The hub of a mower's trailing wheel has an open hole in one side, through which its bearing and axle screw are fitted. Close it.

- Measured inward from the hub's flat side, the hole is 22.8 mm across at the face and 22.2 mm at a depth of 11.2 mm. Its edge is rounded by 1 mm.
- The screw's head comes up to 7.8 mm below the face and must not be touched: it stands still while the hub turns.
- The flat side is 67 mm across. At least 60 mm of it should be covered, so that the wheel looks closed.
- Wet clippings, mud and hose water must stay out.
- It goes in by thumb and comes out again for service, without tools or loose fasteners.
- 60,000 a year.

A soft plug seals and holds itself, so it needs no screw or snap hook. TPE is elastic enough for that, and moulds as quickly as any plastic.

The plug's skirt is 23.4 mm across at the face, 0.6 mm more than the hole, and this squeeze does both the sealing and the holding. Its tip narrows to 22.2 mm, so it starts in the hole freely before it tightens. The skirt is hollow, with a wall of 1.2 to 1.9 mm; a solid plug would be hard to push in and would sink as it cooled.

It reaches 4 mm deep, which leaves 3.8 mm to the screw's head. A flange 66 mm across lies on the hub's side and covers it almost to the edge. It thins from about 1.9 mm to 1.6 mm at its rounded rim, and is soft enough to lift with a fingernail.

The model, in build123d:

```python
"""Caster cap. A soft plug, 0.6 larger than the hub's bore.

Z runs outward along the axle from the middle of the wheel; the hub's flat side is at z = 24.
"""

import math
from build123d import *

CASTER_R = 43
CASTER_W = 48


def outline(points, grow=0.0):
    """A face on the XY plane from anticlockwise corners (x, y, radius), moved outward by grow."""
    spots, runs = [Vector(p[0], p[1]) for p in points], []
    for k, point in enumerate(points):
        come, go = (spots[k] - spots[k - 1]).normalized(), (spots[(k + 1) % len(spots)] - spots[k]).normalized()
        turn = math.atan2(come.cross(go).Z, come.dot(go))
        out = Vector(come.Y + go.Y, -come.X - go.X).normalized()
        tip, way = spots[k] + out * (grow / math.cos(turn / 2)), math.copysign(1, turn)
        r = max(point[2] + way * grow, 0.8) if point[2:] and point[2] and abs(turn) > 1e-6 else 0
        reach = r * math.tan(abs(turn) / 2)
        runs.append((tip - come * reach, tip - out * (way * r * (1 / math.cos(turn / 2) - 1)), tip + go * reach) if r else (tip,))
    edges = []
    for run, after in zip(runs, runs[1:] + runs[:1]):
        edges += [Edge.make_three_point_arc(*run)] if len(run) > 1 else []
        edges += [Edge.make_line(run[-1], after[0])] if (run[-1] - after[0]).length > 1e-6 else []
    return Face(Wire(edges))


def turned(*profile):
    """A solid of revolution about Z from anticlockwise corners (r, z) or (r, z, radius)."""
    return Solid.revolve(Plane.XZ * outline(profile), 360, Axis.Z)


side = CASTER_W / 2
with BuildPart() as cap:
    add(turned((0, side + 0.4), (9.8, side + 0.4), (9.9, side - 4), (11.1, side - 4), (11.6, side - 3), (11.7, side), (CASTER_R - 10, side), (CASTER_R - 10.2, side + 1.6, 0.8), (0, side + 2)))

result = cap.part
```
